Six speeds of our milling machine are engaged by sliding a 27-tooth pinion into this wheel. The operator shifts at standstill and inches the motor until the teeth find their gaps.

The pinion has module 4, a 20° pressure angle and a width of 24 mm. Its axis is 128 mm from the wheel's. The wheel stays fixed on a shaft with six splines, 46 x 52 mm, 12 mm wide (DIN 5472).

Take the pinion's front face, when in mesh, as datum. A second gear on the same slider, 160 mm in diameter, then ends 3 mm in front of it, and the wheel must not touch that gear. Behind the datum the shaft's splines go on for 33 mm.

The teeth carry 4.1 kN at the motor's rated torque and double that at a stall. It turns at up to 800 rpm, in oil. Make 300 a year.

An axis distance of 128 mm at module 4 leaves 2 x 128 / 4 - 27 = 37 teeth.

The wheel is 24 mm wide, like the pinion, and lies level with it. Any more at the front would eat into the 3 mm gap to the neighbouring gear. At a stall the tooth roots see 8200 / (24 x 4 x 0.38), about 225 MPa. That load, and the knocks of shifting, call for 20MnCr5, hobbed and case-hardened.

Both ends of the teeth are bevelled, starting 2 mm in from the face at the tips and running down 5 mm. Without this lead-in, the pinion would butt against square tooth ends far more often before it slipped in.

The broached bore fits the shaft's six splines. Spur teeth do not push sideways, so two circlips of 2 mm keep the wheel in place. They are only 60 mm across and pass clear of the neighbouring gear.

CAD program (CadQuery, mm):

```python
"""Speed wheel 37."""

from math import acos, asin, cos, degrees, pi, radians, sin, tan
import cadquery as cq


def polar(r, angle):
    return (r * cos(radians(angle)), r * sin(radians(angle)))


def spline_section(size):
    """The bore of a hub with straight-sided splines: size is (count, minor, major, width)."""
    count, minor, major, width = size
    foot, tip = degrees(asin(width / minor)), degrees(asin(width / major))
    section = cq.Workplane("XY").moveTo(*polar(minor / 2, -foot))
    for k in range(count):
        mid = 360 * k / count
        section = (
            section.lineTo(*polar(major / 2, mid - tip))
            .threePointArc(polar(major / 2, mid), polar(major / 2, mid + tip))
            .lineTo(*polar(minor / 2, mid + foot))
            .threePointArc(polar(minor / 2, mid + 180 / count), polar(minor / 2, mid + 360 / count - foot))
        )
    return section.close()


def half_tooth(module, teeth, r):
    """Half the angle that an involute tooth of 20 degrees takes at radius r, in degrees."""
    base = module * teeth / 2 * cos(radians(20))
    involute = lambda a: tan(a) - a
    return degrees((pi / 2 - BACKLASH) / teeth + involute(radians(20)) - involute(acos(min(1, base / r))))


def tooth_edges(module, teeth, mid):
    """One involute tooth with the hob's root fillets, and the floor of the gap after it."""
    at = lambda r, angle: cq.Vector(*polar(r, angle))
    pitch, gap = module * teeth / 2, 180 / teeth
    root, tip = pitch - 1.25 * module, pitch + module
    land = gap - degrees(0.1 * module / root)
    rise, fall = (
        [at(r, mid + side * half_tooth(module, teeth, r)) for r in (root + (0.38 + 3 / teeth) * module, pitch, tip)]
        for side in (-1, 1)
    )
    return [
        cq.Edge.makeTangentArc(at(root, mid - land), at(1, mid - land + 90), rise[0]),
        cq.Edge.makeThreePointArc(*rise),
        cq.Edge.makeThreePointArc(rise[2], at(tip, mid), fall[2]),
        cq.Edge.makeThreePointArc(*fall[::-1]),
        cq.Edge.makeTangentArc(at(root, mid + land), at(1, mid + land - 90), fall[0]),
        cq.Edge.makeThreePointArc(*(at(root, mid + angle) for angle in (land, gap, 2 * gap - land))),
    ]


def gear_section(module, teeth):
    """One of the teeth points along +x."""
    return cq.Wire.assembleEdges(
        [edge for k in range(teeth) for edge in tooth_edges(module, teeth, 360 * k / teeth)]
    )


def toothed_rim(module, teeth, width):
    """Teeth from z = 0 to width, chamfered at both ends to slide into mesh."""
    over, under, lead = module * (teeth + 2.5), module * (teeth - 0.5), 0.6 * module
    profile = [
        (0, -lead),
        (under - over / 2, -lead),
        (over / 2, lead),
        (over / 2, width - lead),
        (under - over / 2, width + lead),
        (0, width + lead),
    ]
    # turned so that the seam lies in a gap between teeth
    blank = (
        cq.Workplane("XZ")
        .polyline(profile)
        .close()
        .revolve(360, (0, 0, 0), (0, 1, 0))
        .rotate((0, 0, 0), (0, 0, 1), 180)
    )
    return cq.Workplane("XY").add(gear_section(module, teeth)).toPending().extrude(width).intersect(blank)


BACKLASH = 0.05  # off each tooth, in modules
SPLINE_52 = (6, 46, 52, 12)
GEAR_WIDTH = 24
module = 4
teeth = 37
width = GEAR_WIDTH
bore = SPLINE_52

gear = toothed_rim(module, teeth, width).cut(spline_section(bore).extrude(width))

result = gear
```
